We need a bearing for the reach pivot of a hand brake lever, 2,000 a year. A 5.0 mm thick anodised aluminium tongue with a 7.0 mm bore swings about 13° on it. The tongue sits centrally in an anodised aluminium fork 5.2 mm wide. A 5.0 mm bolt runs through everything, and its nut pulls the fork's cheeks together with about 3 kN. The cheeks have 5.1 mm holes. The tongue must stay free when the nut is tight, yet not rattle.

A panic pull puts 850 N across the pivot. Expect grease at assembly, then rain and mud.

The length decides whether the joint works. At 5.15 mm the bush is longer than the tongue and just shorter than the fork is wide. The cheeks close by 0.05 mm and clamp it, while the tongue keeps 0.15 mm of float.

The outside is 6.97 mm, giving 0.03 mm of running play. The bore is 5.1 mm, in line with the cheeks' holes. With 0.1 mm chamfers on the outer edges, each end offers about 15.6 mm², so the clamp presses with 3,000 / 15.6 ≈ 190 MPa.

Phosphor bronze takes that and runs well against greased, anodised aluminium. In the wet it would corrode bare aluminium, so the joint relies on the anodising and the grease. The swinging load is mild: 850 / (7 × 5) ≈ 24 MPa. The bush is turned and drilled in one chucking, which keeps bore and outside concentric, then faced to length.

CAD program (CadQuery, mm):

```python
"""Bush."""

import cadquery as cq

BUSH_D, BUSH_L, BUSH_EDGE = 7, 5.15, 0.1  # clamped between the fork's cheeks; the tongue turns on it
PIVOT_HOLE = 5.1  # in the cheeks and the bush
RUN_PLAY = 0.03

result = (
    cq.Workplane("XY")
    .circle((BUSH_D - RUN_PLAY) / 2)
    .extrude(BUSH_L)
    .edges("%CIRCLE")
    .chamfer(BUSH_EDGE)
    .faces(">Z")
    .workplane(origin=(0, 0, 0))
    .hole(PIVOT_HOLE)
)
```
